The rear of a clean wafer handler is closed by two equal panels, side by side. They come off for service, and the machine must stop when either is missing. Consider one half, with x from the centreline of the frame's middle post and heights from the floor.

- The frame's tubes are flush at the rear: middle post to x 30, outer post x 455 to 515, sill at 122 to 182, header at 1,360 to 1,420.
- The other panel begins 1 mm beyond the centreline.
- An inductive safety switch, 12 mm across, sits in the middle post at x 15, height 950. Its face is 1 mm below the tubes' surface.
- A filter unit stands above 1,420.
- Inside, clean air flows at about 1 Pa above the room.
- One person lifts the panel off; it is wiped with isopropanol.
- 50 panels a year.

With tube behind all four edges and almost no air pressure, the panel needs no flanges. It is a flat sheet of 304, laser-cut and brushed, 513 × 1,310 × 1.5 mm. It weighs 0.513 × 1.31 × 1.5 × 7.9 = 8 kg, which one person can handle.

Each panel stops 1 mm short of the centreline, so the two share the middle post with a 2 mm gap. The top is flush with the header, and the foot hangs 12 mm below the sill.

The sheet itself is the safety switch's target. It covers the whole sensing face with 8 mm to spare at its edge, so no separate actuator is needed.

Four M4 button screws hold it, at x 18 and 497 and heights of 400 and 1,180. They lie symmetrically from left to right, so one cut blank serves both halves.

The part in build123d (millimetres):

```python
"""Handler rear panel.

Here x = 0 is the panel's own middle, 257.5 from the middle post's centreline; y = 650 is the tubes' rear surface, and z = 0 the floor.
"""

import itertools
import math
from typing import NamedTuple
from build123d import *

X, Y, Z = Vector(1, 0, 0), Vector(0, 1, 0), Vector(0, 0, 1)
CUT = Mode.SUBTRACT
SKIN = 1.5  # stainless panels
PITCH = {2.5: 0.45, 3: 0.5, 4: 0.7, 5: 0.8, 6: 1, 8: 1.25, 10: 1.5}
CLEARANCE = {3: 3.4, 4: 4.5, 5: 5.5, 6: 6.6, 8: 9, 10: 11}
COUNTERBORE = {3: 6.5, 4: 8, 5: 10, 6: 11, 8: 15, 10: 18}
SCREW_NAMES = {"ISO4762": "Cap screw", "ISO7380": "Button screw", "ISO10642": "Countersunk screw", "ISO4026": "Set screw", "shoulder": "Shoulder screw"}
FORMING = {"TAPPING": "Tapping pan screw", "WOOD": "Tapping countersunk screw"}  # screws that form their thread in plastics
SUNK_HEAD = {"ISO10642": 1.12, "WOOD": 1}  # radius of a countersunk head, in diameters of its screw
PORT_Z = (30, 1420)
PORT_Y = (2, 16)
HANDLER_HALF = 515
HANDLER_Y = (PORT_Y[1], 650)
HANDLER_TOP = PORT_Z[1]
PANEL_FOOT = 110


def pm(half, middle=0):
    """The two places that lie half to each side of the middle."""
    return (middle - half, middle + half)


def grid(*axes):
    return list(itertools.product(*[a if isinstance(a, (tuple, list)) else [a] for a in axes]))


def turn_by(place, way):
    """A direction of a module, as it lies in the product."""
    return (place * Pos(way)).position - place.position


def rect(us, vs, r=0):
    return [(us[0], vs[0], r), (us[1], vs[0], r), (us[1], vs[1], r), (us[0], vs[1], r)]


def outline(corners):
    """A face from corners (u, v) or (u, v, radius)."""
    spots, runs = [Vector(c[0], c[1]) for c in corners], []
    for k, corner in enumerate(corners):
        p, r = spots[k], corner[2] if len(corner) > 2 else 0
        a, b = (spots[k - 1] - p).normalized(), (spots[(k + 1) % len(spots)] - p).normalized()
        half = math.radians(a.get_angle(b)) / 2
        runs.append([p + a * (r / math.tan(half)), p + (a + b).normalized() * (r / math.sin(half) - r), p + b * (r / math.tan(half))] if r else [p])
    edges = []
    for run, following in zip(runs, runs[1:] + runs[:1]):
        if len(run) == 3:
            edges.append(Edge.make_three_point_arc(*run))
        if (run[-1] - following[0]).length > 1e-6:
            edges.append(Edge.make_line(run[-1], following[0]))
    return Face(Wire(edges))


def prism(axis, sketch, span, mode=Mode.ADD):
    """Extrudes a sketch, an outline or several outlines along an axis. They lie in (y, z) for X, (x, z) for Y and (x, y) for Z."""
    if isinstance(sketch, list):
        faces = [outline(corners) for corners in (sketch if isinstance(sketch[0], list) else [sketch])]
    else:
        faces = sketch.faces()
    place = Pos(axis * min(span)) * (Plane.YZ if axis == X else Plane.XZ if axis == Y else Plane.XY).location
    extrude([place * face for face in faces], amount=abs(span[1] - span[0]), dir=axis, mode=mode)


def block(xs, ys, zs, mode=Mode.ADD):
    prism(Z, rect(xs, ys), zs, mode)


class Screws(NamedTuple):
    """Screws of one size. Each spot is a point on the face of the tapped piece, and the way in which the shank points."""

    standard: str
    d: int
    length: int
    grip: float  # from that face back to the head's seat
    sunk: float  # depth of the counterbore
    spots: list

    @property
    def name(self):
        if self.standard in FORMING:
            return f"{FORMING[self.standard]} {self.d}x{self.length}"
        return f"{SCREW_NAMES[self.standard]} M{self.d}x{self.length}"

    @property
    def depth(self):
        return self.length - self.grip + 3 * PITCH[self.d]

    def at(self, *places):
        return self._replace(spots=[((place * Pos(p)).position, turn_by(place, way)) for place in places for p, way in self.spots])

    def mirrored(self, axis):
        """These screws and their mirror image across the plane square to the axis."""
        return self._replace(spots=self.spots + [tuple(v - axis * (2 * v.dot(axis)) for v in spot) for spot in self.spots])


def cap(d, length, grip, way, points, sunk=0, standard="ISO4762"):
    return Screws(standard, d, length, grip, sunk, [(Vector(p), Vector(way)) for p in points])


def button(d, length, grip, way, points, sunk=0):
    return cap(d, length, grip, way, points, sunk, "ISO7380")


def clear(*patterns):
    """Clearance holes for these screws, with their counterbores or countersinks."""
    for s in patterns:
        seats = [Plane(origin=p - way * s.grip, z_dir=way) for p, way in s.spots]
        add([Solid.make_cylinder(CLEARANCE[s.d] / 2, s.grip + 1, at.offset(-0.5)) for at in seats], mode=CUT)
        if s.sunk:
            add([Solid.make_cylinder(COUNTERBORE[s.d] / 2, s.sunk, at.offset(-s.sunk)) for at in seats], mode=CUT)
        if rim := SUNK_HEAD.get(s.standard):
            add([Solid.make_cone(rim * s.d, s.d / 2, (rim - 0.5) * s.d, at) for at in seats], mode=CUT)


REAR_PANEL_SCREWS = button(4, 6, SKIN, -Y, grid(pm(HANDLER_HALF / 2 - 18), HANDLER_Y[1], (400, 1180)))

with BuildPart() as panel:
    block(pm(HANDLER_HALF / 2 - 1), (HANDLER_Y[1], HANDLER_Y[1] + SKIN), (PANEL_FOOT, HANDLER_TOP))
    clear(REAR_PANEL_SCREWS)

result = panel.part
```
